This lever at a palletizing robot's shoulder works the forearm through a link. Datum: shoulder axis; z = 0 on the reducer's output face, +z toward the reducer; angles anticlockwise from the line to the link's pivot, seen from the reducer.

- Reducer: face 240 across, pilot 110 x 6; nine M20 screws come out of it at radius 93, at 0 and ±20.5° about 0, 120 and 240°. Its fixed case, 284 across, starts at z = 9. A locating pin of 10 stands 10 out of the face at radius 98 and 60°. A grease way of 8 opens in it at radius 98 and 180°, with an O-ring round it; the old grease must get out through the lever.
- Link pivot: 590 out, on a pin of 62, whose flange, 122 across, is held on the reducer's side by six M8 screws on a circle of 92. The link's eye ends at z = -39 and pulls at z = -72 with up to 64 kN.
- Support bearing: bore 60, z = -81 to -47, 52 kN. The arm round it ends at z = -44. An end plate with one M10 screw holds it on.
- Zero: a pin of 10 comes from the reducer's side at radius 206.9 and 40.2°, and sets the axis.
- Torque: 12.25 kN m either way.
- End stops: buffers 63 across, at radius 195 and z = -5, with faces on rays at -136° (met clockwise) and 48° (anticlockwise).
- 150 a year; we have a sand foundry.

The brief asks for a stiff lever with a hub, a far eye, a bearing stub and two stop faces. One ductile iron sand casting gives all of them, and is milled from both sides.

The hub is 34 mm thick, all of it thread for the M20 screws. At 143 kN of preload each they hold 9 x 143 x 0.15 x 0.093 = 18 kN m by friction, against 12.25.

The eye is 63 mm long, from z = -37 to 26, so it clears the link by 2 mm and grips the pin over its own diameter. The rims rise to z = 23, past the start of the reducer's case, so they are relieved to 296 across and leave at least 6 mm all round.

The stub is cast on. At its root 52 kN x 17 mm on a 60 mm section gives 42 MPa. Two dogs as thick as the rims reach a radius of about 229 mm and meet most of each buffer's face. Between the rims a sunk panel leaves a web of 26 mm.

The model, in build123d:

```python
"""Crank. X and Y are as in the brief, but its z = 0, the reducer's output face, lies at z = 132 here; +Z also points toward the reducer."""

import math
from functools import cache
from typing import NamedTuple
from build123d import *

CRANK, CRANK_LEAD = 590, 178  # crank and forearm tail: length, and angle from the forearm
DROOP_STOPS = (-16, 122)
DRAFT = 1.5
MILL_STOCK = 4  # on the cast faces that are milled
BORE_STOCK = 5  # a side, in cored bores
GRIP = 0.02  # of a journal in its bearing, m5, and of a bearing in an iron or steel bore, N7
PITCH = {3: 0.5, 4: 0.7, 5: 0.8, 6: 1, 8: 1.25, 10: 1.5, 12: 1.75, 16: 2, 20: 2.5}
CLEAR = {3: 3.4, 4: 4.5, 5: 5.5, 6: 6.6, 8: 9, 10: 11, 12: 13.5, 16: 17.5, 20: 22}


class Ring(NamedTuple):
    """A circle of screws."""
    d: float
    count: int
    screw: int
    start: float = 0


class Bearing(NamedTuple):
    """A taper roller bearing, with the bore of its shim, the shoulder that its cone bears on, and the lip seal that goes with it."""
    name: str
    bore: float
    outside: float
    width: float
    cup: float
    cone: float
    shim: float
    shoulder: float
    shank: float
    seal: float
    seal_width: float

    @property
    def seat(self):
        return self.outside - GRIP

    @property
    def setback(self):
        """From the cup's back to the cone's small face."""
        return self.width - self.cone

    @property
    def lip_seal(self):
        return (self.shank, self.seal, self.seal_width)


class HoleSize(NamedTuple):
    """A drilled, reamed or tapped hole. depth: of the full diameter, or of the thread; drilled: of a thread's core hole."""
    d: float
    depth: float
    through: bool = False
    pitch: float = 0
    drilled: float = 0
    reamed: bool = False
    sink: float = 0
    counterbore: tuple = ()
    both_ends: bool = False  # are countersunk


def tapped(screw, depth, through=False, pitch=None, drilled=None):
    pitch = pitch or PITCH[screw]
    return HoleSize(screw, depth, through, pitch, drilled or (depth if through else depth + math.ceil(3 * pitch)))


def clearance(screw, depth):
    return HoleSize(CLEAR[screw], depth, True)


def gauge_hole(depth, through=False):
    """For the pin of 10 that sets an axis to zero."""
    return HoleSize(10, depth, through, reamed=True)


def grease_port(depth):
    """M10x1 for a nipple or a plug, and the passage behind it."""
    return tapped(10, 12, pitch=1, drilled=depth)


def polar(length, angle, start=(0, 0)):
    return (start[0] + length * math.cos(math.radians(angle)), start[1] + length * math.sin(math.radians(angle)))


def bearing_of(a, b):
    """The direction from point a to point b, in degrees."""
    return math.degrees(math.atan2(b[1] - a[1], b[0] - a[0]))


def near(point, z):
    """On a face that looks toward +Z."""
    return Pos(*point, z)


def far(point, z):
    """On a face that looks toward -Z."""
    return Pos(*point, z) * Rot(180, 0, 0)


def outward(radius, angle, z=0, centre=(0, 0)):
    """On a round face about Z."""
    return Pos(*polar(radius, angle, centre), z) * Rot(0, 0, angle) * Rot(0, 90, 0)


def up(z):
    return Pos(0, 0, z)


def around(ring, face=Location()):
    return [face * Pos(*polar(ring.d / 2, ring.start + 360 * k / ring.count)) for k in range(ring.count)]


def on(face, points):
    return [face * Pos(*p) for p in points]


def chamfered(points):
    """A half section's corners as (radius, z), with the chamfers cut."""
    plain, out = [Vector(p[0] / 2, p[1]) for p in points], []
    for k, p in enumerate(points):
        beside = (plain[k - 1], plain[(k + 1) % len(plain)])
        out += [plain[k] + (q - plain[k]).normalized() * p[2] for q in beside] if len(p) > 2 else [plain[k]]
    return [(v.X, v.Y) for v in out]


def half_section(points):
    with BuildSketch(Plane.XZ, mode=Mode.PRIVATE) as section:
        Polygon(*chamfered(points), align=None)
    return section.sketch


def core_drill(hole):
    return round(hole.d - hole.pitch + 0.01, 1) if hole.pitch else hole.d


@cache
def hole_shape(hole):
    """What a hole takes away, from its face at z = 0 downward."""
    core, depth = core_drill(hole), hole.drilled or hole.depth
    if hole.counterbore:
        mouth = [(hole.counterbore[0], 0), (hole.counterbore[0], -hole.counterbore[1]), (hole.d, -hole.counterbore[1])]
    else:
        mouth = [(hole.sink, 0), (hole.d, (hole.d - hole.sink) / 2)] if hole.sink else [(hole.d, 0)]
    thread = [(hole.d, -hole.depth), (core, -hole.depth)] if depth > hole.depth else []
    last = core if thread else hole.d
    if hole.both_ends:
        end = [(last, (hole.sink - last) / 2 - depth), (hole.sink, -depth), (0, -depth)]
    else:
        end = [(last, -depth), (0, -depth - (0 if hole.through else 0.3 * last))]
    with BuildPart(mode=Mode.PRIVATE) as shape:
        revolve(half_section([(0, 0), *mouth, *thread, *end]), Axis.Z)
    return shape.part


def holes(table):
    """All holes of a table of (hole, places)."""
    return [place * hole_shape(hole) for hole, places in table for place in places]


def bored(d, depth):
    """A fine through bore, with a lead-in at both ends."""
    return HoleSize(d, depth, True, reamed=True, sink=d + 2, both_ends=True)


def belt(*circles):
    """The outline that runs anticlockwise round circles (x, y, r); it passes inside those with a negative r."""
    spans = []
    for (x0, y0, r0), (x1, y1, r1) in zip(circles, circles[1:] + circles[:1]):
        normal = bearing_of((x0, y0), (x1, y1)) - math.degrees(math.acos(max(min((r0 - r1) / math.hypot(x1 - x0, y1 - y0), 1), -1)))
        leave, reach = polar(r0, normal, (x0, y0)), polar(r1, normal, (x1, y1))
        spans.append((leave, reach if math.dist(leave, reach) > 0.01 else leave, normal))
    with BuildSketch(mode=Mode.PRIVATE) as outline:
        with BuildLine():
            for (x, y, r), before, after in zip(circles, spans[-1:] + spans, spans):
                turn = (after[2] - before[2]) % 360 - (360 if r < 0 else 0)
                ThreePointArc(before[1], polar(r, before[2] + turn / 2, (x, y)), after[0])
                if after[0] != after[1]:
                    Line(after[0], after[1])
        make_face()
    return outline.sketch


def sharp(sketch):
    """The corners of a sketch, without the points where its edges run on smoothly."""
    def ways(v):
        return [e % end for e in sketch.edges() for end in (0, 1) if (e @ end - Vector(v)).length < 1e-4]
    return [v for v in sketch.vertices() if ways(v)[0].cross(ways(v)[1]).length > 0.05]


def pad(outline, z0, z1, edge=0, draft=DRAFT):
    """A drafted pad (or the room of a pocket) from z0 to z1, with its far edge rounded."""
    with BuildPart(mode=Mode.PRIVATE) as block:
        extrude((up(z0) * outline).faces(), amount=abs(z1 - z0), dir=(0, 0, math.copysign(1, z1 - z0)), taper=draft)
        if edge:
            fillet(block.edges().group_by(Axis.Z)[-1 if z1 > z0 else 0], edge)
    return block.part


def boss(point, d, z0, z1, parting=0, edge=4, draft=DRAFT):
    """A round boss from z0 to z1 that is d across at the parting; with a negative draft, a cored hole."""
    def across(z):
        return d - 2 * abs(z - parting) * math.tan(math.radians(draft))
    with BuildPart(mode=Mode.PRIVATE) as shape:
        revolve(half_section([(0, z0), (across(z0), z0), *[(d, parting)] * (z0 < parting < z1), (across(z1), z1), (0, z1)]), Axis.Z)
        if edge:
            fillet([e for e in shape.edges().filter_by(GeomType.CIRCLE) if abs(e.arc_center.Z - parting) > 1e-3], edge)
    return Pos(*point) * shape.part


def cored(point, bore, z0, z1, parting=0):
    """The cast hole that leaves stock for a bore."""
    rise = max(z1 - parting, parting - z0) * math.tan(math.radians(DRAFT))
    return boss(point, bore - 2 * BORE_STOCK - rise, z0, z1, parting, 0, -DRAFT)


def skims(table):
    """What facing takes off, for a table of (face, diameter) or (face, diameter, height)."""
    return [face * Solid.make_cylinder(d / 2, height[0] if height else 2 * MILL_STOCK) for face, d, *height in table]


class Reducer(NamedTuple):
    """A two-stage cycloidal reducer with its own main bearings; z = 0 is the carrier's face."""
    name: str
    ratio: float
    flange: float
    body: float
    flange_z: tuple
    length: float
    face: float
    pilot: float
    bore: float
    crank_circle: float
    sun: float
    case_screws: Ring
    face_screws: Ring
    grease_way: tuple  # radius and angle of the hole through the carrier's floor
    dowel: tuple  # likewise; it lets the carrier go on only where the grease ways meet
    kilograms: float


SHOULDER_REDUCER = Reducer("cycloidal reducer, RV-500N class, 159 to 1, 4900 N m", 159, 325, 284, (90, 118), 132, 240, 110, 64, 129, 40, Ring(305, 28, 12), Ring(186, 9, 20), (98, 180), (98, 60), 57)
PILOT = 6  # length of the carriers' and motors' pilots
GREASE_WAY = 8
CARRIER_DOWEL = 10
MEDIUM = Bearing("30210", 50, 90, 21.75, 17, 20, 80, 58, 62, 80, 7)  # drive link and wrist
STUB_BEARING = (60, 110, 34)  # 22212, sealed
MEDIUM_CARRIER = 63
MEDIUM_PIN_SCREWS = Ring(92, 6, 8)
CHEEK_BACK = 222
SHOULDER_OUTPUT = CHEEK_BACK - SHOULDER_REDUCER.flange_z[0]
CRANK_BACK = 95
CRANK_FACE = CRANK_BACK + MEDIUM_CARRIER
ORIGIN = (0, 0)
CRANK_END = (CRANK, 0)


def face_screw_angles(r):
    """The carrier's screws stand in its three posts, or evenly round a hollow one."""
    ring = r.face_screws
    if r is SHOULDER_REDUCER:
        return [120 * post + 20.5 * k for post in range(3) for k in (-1, 0, 1)]
    return [ring.start + 360 * k / ring.count for k in range(ring.count)]


def face_screws(r, face):
    return on(face, [polar(r.face_screws.d / 2, a) for a in face_screw_angles(r)])


def grease_way(r, carrier=Location()):
    return carrier * Pos(*polar(*r.grease_way))


def dowel_place(r, carrier=Location()):
    return carrier * Pos(*polar(*r.dowel))


def carrier_seat_holes(r, carrier, depth):
    """The grease way and the dowel's hole, in the face that a carrier is bolted to."""
    return [(HoleSize(GREASE_WAY, depth), [grease_way(r, carrier)]), (HoleSize(10, CARRIER_DOWEL + 2, reamed=True), [dowel_place(r, carrier)])]


STOP_RAYS = {2: {1: -86, -1: -126}, 3: {1: -80, -1: -118}}  # from the shoulder along the face of the front buffer, which looks anticlockwise, and of the rear one
DOG_TIP, DOG_WIDTH, DOG_GAUGE = 228, 58, (205, -28)
CRANK_DOGS = {-1: STOP_RAYS[3][1] - CRANK_LEAD + DROOP_STOPS[1], 1: STOP_RAYS[3][-1] - CRANK_LEAD + DROOP_STOPS[0]}


def dog(way, angle):
    """Its face lies on the ray at this angle, and looks anticlockwise (1) or clockwise (-1)."""
    circles = [(60, -80), (DOG_TIP - 14, 10 - DOG_WIDTH), (DOG_TIP - 12, -10), (60, -10)]
    return Rot(0, 0, angle) * belt(*[(x, way * y, 10) for x, y in circles[::way]])


def dog_gauge(dogs, turn=0, centre=ORIGIN):
    """Where the gauge hole of a link's rear dog lies."""
    return polar(math.hypot(*DOG_GAUGE), dogs[1] + bearing_of(ORIGIN, DOG_GAUGE) + turn, centre)


def seats(table):
    """Milled seats, each with a lead-in of 1 mm."""
    with BuildPart(mode=Mode.PRIVATE) as rooms:
        for face, d, depth in table:
            add(face * Solid.revolve(half_section([(0, 0), (d + 2, 0), (d, -1), (d, -depth), (0, -depth)]).face(), 360, Axis.Z))
    return rooms.part


FOOT_NEAR = 88
CRANK_HUB_D, CRANK_EYE_D, CRANK_PARTING = 236, 134, 112
CRANK_WEB = (CRANK_BACK + 3, CRANK_FACE - 3, 124)  # its back, its rims and its sunk panel
STUB_SHOULDER, STUB_END = (72, FOOT_NEAR - 3), FOOT_NEAR - 3 - STUB_BEARING[2]
CRANK_RELIEF = SHOULDER_REDUCER.body + 12
CRANK_FACES = [(near(ORIGIN, SHOULDER_OUTPUT), CRANK_HUB_D + 10), (near(CRANK_END, CRANK_FACE), CRANK_EYE_D), (far(CRANK_END, CRANK_BACK), CRANK_EYE_D)]
CRANK_SEATS = [(near(ORIGIN, SHOULDER_OUTPUT), SHOULDER_REDUCER.pilot, PILOT + 1)]
CRANK_CLAMPS = [(205, -18), (330, 40), (460, 30)]  # hold it on the mill
CRANK_GREASE = outward(CRANK_HUB_D / 2, SHOULDER_REDUCER.grease_way[1], CRANK_PARTING + 2)  # out
CRANK_JIG_HOLES = [(clearance(6, CRANK_WEB[2] - CRANK_WEB[0]), on(up(CRANK_WEB[2]), CRANK_CLAMPS)), (grease_port(CRANK_HUB_D / 2 - SHOULDER_REDUCER.grease_way[0]), [CRANK_GREASE])]
CRANK_HOLES = [
    (bored(MEDIUM.shank, MEDIUM_CARRIER), [near(CRANK_END, CRANK_FACE)]),
    (tapped(SHOULDER_REDUCER.face_screws.screw, SHOULDER_OUTPUT - CRANK_WEB[0], True), face_screws(SHOULDER_REDUCER, near(ORIGIN, SHOULDER_OUTPUT))),
    (tapped(8, 20), around(MEDIUM_PIN_SCREWS, near(CRANK_END, CRANK_FACE))),
    (tapped(10, 20), [far(ORIGIN, STUB_END + 0.5)]),
    *carrier_seat_holes(SHOULDER_REDUCER, up(SHOULDER_OUTPUT), 18),
    (gauge_hole(20), [near(dog_gauge(CRANK_DOGS), CRANK_WEB[1])]),
]


@cache
def crank_casting():
    hub, eye = (0, 0, CRANK_HUB_D / 2), (*CRANK_END, CRANK_EYE_D / 2)
    circles = [hub, (400, -292, -270), eye, (350, -189, 300)]
    with BuildPart() as crank:
        with BuildSketch(mode=Mode.PRIVATE) as outline:
            add([belt(*circles), *[dog(*place) for place in CRANK_DOGS.items()]])
            fillet(sharp(outline.sketch), 12)
        add([pad(outline.sketch, CRANK_PARTING, z, 4) for z in CRANK_WEB[:2]])
        with BuildSketch(mode=Mode.PRIVATE) as panel:
            add(belt(*circles))
            offset(amount=-18)
            Circle(CRANK_RELIEF / 2 + 22, mode=Mode.SUBTRACT)
            with Locations(CRANK_END):
                Circle(CRANK_EYE_D / 2 + 6, mode=Mode.SUBTRACT)
            fillet(sharp(panel.sketch), 10)
        add(pad(panel.sketch, CRANK_WEB[1], CRANK_WEB[2], 5, 5), mode=Mode.SUBTRACT)
        add(boss(ORIGIN, CRANK_RELIEF, SHOULDER_OUTPUT - 2, CRANK_FACE, SHOULDER_OUTPUT - 2, 0, -5), mode=Mode.SUBTRACT)
        add(boss(ORIGIN, CRANK_HUB_D - 4, SHOULDER_OUTPUT - 3, SHOULDER_OUTPUT + MILL_STOCK, SHOULDER_OUTPUT - 3, 0))
        add(boss(CRANK_END, CRANK_EYE_D - 8, CRANK_BACK - MILL_STOCK, CRANK_FACE + MILL_STOCK, CRANK_PARTING, 0))
        add(boss(ORIGIN, STUB_SHOULDER[0], STUB_END - MILL_STOCK + 0.5, CRANK_WEB[0] + 1, CRANK_WEB[0] + 1, 0))
        add(cored(CRANK_END, MEDIUM.shank, CRANK_BACK - 6, CRANK_FACE + 6, CRANK_PARTING), mode=Mode.SUBTRACT)
    return crank.part


with BuildPart() as crank:
    add(crank_casting())
    add(skims(CRANK_FACES), mode=Mode.SUBTRACT)
    add(seats(CRANK_SEATS), mode=Mode.SUBTRACT)
    d, end = STUB_BEARING[0] + GRIP, STUB_END + 0.5  # the stub for the bearing in the lower arm
    revolve(half_section([(0, end), (d, end, 1), (d, STUB_SHOULDER[1]), (100, STUB_SHOULDER[1]), (100, end - 10), (0, end - 10)]), Axis.Z, mode=Mode.SUBTRACT)
    add(holes(CRANK_HOLES + CRANK_JIG_HOLES), mode=Mode.SUBTRACT)

result = crank.part
```
